An encoder's hub is screwed to the end of a motor shaft. Its body must not turn with it, yet the shaft grows 0.15 mm lengthwise as it warms. Design the link between the encoder's body and the motor's rear shield.

Datum: the shield's seat, square to the shaft axis. The shield has M3 threads on a 64 circle at 30°, 150° and 270°. The encoder has M3 threads on a 32 circle at 90°, 210° and 330°, in a round face 40 across that lies against your part. An 18 mm hub turns in the middle.

Moving sections have 1.5 mm of room in front, out to 27 from the axis, and at least 1.5 mm behind, outside the encoder's 40 mm face. In the middle the shield has an opening 43 across, deep enough for the 3 mm heads of the encoder's screws. Any twist in the link shows as a position error on the axis. One per motor, 2,000 a year.

The link must be stiff in one plane and soft across it, so it is a flat spring: 0.5 mm hard 301 stainless, laser cut in one piece.

A ring, 22 to 40 across, is screwed to the encoder and clears the hub by 2 mm. Three arms leave it at the encoder's screws, curve round through 60° and end in tabs at the shield's threads. Each arm is 3.5 wide and 0.5 thick, so it is 49 times stiffer in the plane than across it (3.5² / 0.5²). Three arms at equal spacing also keep the encoder from tilting as it moves.

At 0.15 mm of growth, with about 18 mm of each arm free, the bending stress is some 130 MPa (3 x 190,000 x 0.5 x 0.15 / 18²). That is low for hard spring strip. The six holes are 3.4, which leaves a little play for alignment before the screws are tightened.

The part in build123d (millimetres):

```python
"""Encoder coupling."""

import math
from functools import cache
from build123d import *

M3_CLEAR = 3.4
ENCODER_PCD = 32
COUPLING_T = 0.5
COUPLING_RING = (22, 40)
COUPLING_ARM = (44, 51)
COUPLING_SWEEP = 60
POST_PCD = 64
COUPLING_POSTS, BOARD_POSTS = (30, 150, 270), (90, 210, 330)


def polar(radius, angle):
    return radius * math.cos(math.radians(angle)), radius * math.sin(math.radians(angle))


def on_circle(diameter, angles):
    return [polar(diameter / 2, a) for a in angles]


ENCODER_SCREWS = on_circle(ENCODER_PCD, BOARD_POSTS)


@cache
def make_encoder_coupling():
    """Three curved arms: stiff against turning, soft along the shaft."""
    middle, width = sum(COUPLING_ARM) / 4, (COUPLING_ARM[1] - COUPLING_ARM[0]) / 2
    with BuildPart() as coupling:
        with BuildSketch():
            Circle(COUPLING_RING[1] / 2)
            for a in COUPLING_POSTS:
                SlotArc(CenterArc((0, 0), middle, a - COUPLING_SWEEP, COUPLING_SWEEP, mode=Mode.PRIVATE), width)
                SlotCenterPoint(polar(middle - 3, a - COUPLING_SWEEP), polar(middle - 1, a - COUPLING_SWEEP), 6)
                SlotCenterPoint(polar(POST_PCD / 2 - 3, a), polar(POST_PCD / 2, a), 8)
            Circle(COUPLING_RING[0] / 2, mode=Mode.SUBTRACT)
            with Locations(*on_circle(POST_PCD, COUPLING_POSTS), *ENCODER_SCREWS):
                Circle(M3_CLEAR / 2, mode=Mode.SUBTRACT)
        extrude(amount=COUPLING_T)
    return coupling.part


result = make_encoder_coupling()
```
